Four swinging beams on each robot carry its iron frame, and each needs a pin to swing on: 2,000 a year. Measured outward from the frame's milled face, two plain bushes of 25 mm bore and 35 mm flanges, with the beam between them, fill 24 mm and need 0.4 mm of end float. Inward, the frame has a 20 mm bore 17 mm deep, then an M16 thread to 41 mm. The beam swings 2° each way. It loads the pin with up to 3.7 kN, and with a bending moment of up to 150 N·m at the frame's face. The pin must go in and out from outside with a spanner.

A one-piece pin with its own thread needs no nut inside the frame, out of reach from outside. I turn it from quenched and tempered 42CrMo4 bar: shank, journal and thread in one chucking, so they run true to each other.

The journal is 24.95 mm thick and 24.4 mm long, which sets the float whatever the tightening torque. Its shoulder seats on the frame's face. Behind it a plain shank of 19.97 mm, 16 mm long, fits the bore and takes the bending, which the thread's notches would take badly. At the face the stress is 150,000 / 785 = 190 MPa, low for this steel. But a sharp corner between shank and shoulder would be a notch just where the bending is highest, and a crack could start there. So this corner has a radius of 0.4 mm. The peak in it is at most 2.7 × 190 = 510 MPa, under the steel's yield point of 750 MPa. On a sharp-edged bore the radius would hold the shoulder about 0.3 mm off the face, so I ask the frame's designer for a 0.5 mm chamfer at the bore's mouth, which clears it. A relief 4 mm long separates shank and thread.

The head is 35 mm wide, as the bush flange, and 6 mm high. Two flats, 30 mm apart and 4 mm high, take the spanner.

The model, in CadQuery:

```python
"""Pivot pin."""

import cadquery as cq

SIDES = (-1, 1)  # left, right
PIVOT_FACE_Y = 243.3
ROCKER_Y = 245
ROCKER_T = 21
PIN_D, PIN_SHANK_D, PIN_SHANK_L, PIN_HEAD_D, PIN_HEAD_H, PIN_FLATS, PIN_THREAD, PIN_THREAD_L = 25, 20, 16, 35, 6, 30, 16, 22
BUSH_FLANGE_T = 1.5
PIN_ROOT_R = 0.4  # between shank and shoulder; a 0.5 chamfer at the mouth of the frame's bore clears it


def chamfered(steps):
    """Points (radius, z) of a turned outline from steps (diameter, z) or (diameter, z, chamfer)."""
    corners, points = [cq.Vector(s[0] / 2, s[1]) for s in steps], []
    for k, (step, corner) in enumerate(zip(steps, corners)):
        if len(step) > 2:
            points += [corner + (other - corner).normalized() * step[2] for other in (corners[k - 1], corners[(k + 1) % len(steps)])]
        else:
            points.append(corner)
    return [(p.x, p.y) for p in points]


def groove(d, start, end):
    return cq.Workplane("XY", origin=(0, 0, start)).circle(d / 2 + 6).circle(d / 2).extrude(end - start)


PIN_JOURNAL_L = ROCKER_Y + ROCKER_T + BUSH_FLANGE_T + 0.2 - PIVOT_FACE_Y
PIN_END, PIN_TOP = -PIN_SHANK_L - PIN_THREAD_L, PIN_JOURNAL_L + PIN_HEAD_H
PIN_RELIEF = (PIN_THREAD - 3, -PIN_SHANK_L - 4, -PIN_SHANK_L)  # diameter, from, to
PIN_STEPS = [(0, PIN_END), (PIN_THREAD, PIN_END, 1.5), (PIN_THREAD, -PIN_SHANK_L), (PIN_SHANK_D - 0.03, -PIN_SHANK_L, 0.8), (PIN_SHANK_D - 0.03, 0),
             (PIN_D - 0.05, 0, 0.5), (PIN_D - 0.05, PIN_JOURNAL_L), (PIN_HEAD_D, PIN_JOURNAL_L), (PIN_HEAD_D, PIN_TOP, 0.5), (0, PIN_TOP)]

pin = (
    cq.Workplane("XZ")
    .polyline(chamfered(PIN_STEPS))
    .close()
    .revolve(360, (0, 0, 0), (0, 1, 0))
    .edges("%CIRCLE")
    .filter(lambda e: abs(e.Center().z) < 0.01 and e.radius() < PIN_SHANK_D / 2)
    .fillet(PIN_ROOT_R)
    .cut(groove(*PIN_RELIEF))
)

# spanner flats
flats = (
    cq.Workplane("XY", origin=(0, 0, PIN_TOP))
    .pushPoints([(0, s * (PIN_FLATS + 10) / 2) for s in SIDES])
    .rect(PIN_HEAD_D, 10)
    .extrude(-(PIN_HEAD_H - 2))
)

result = pin.cut(flats)
```
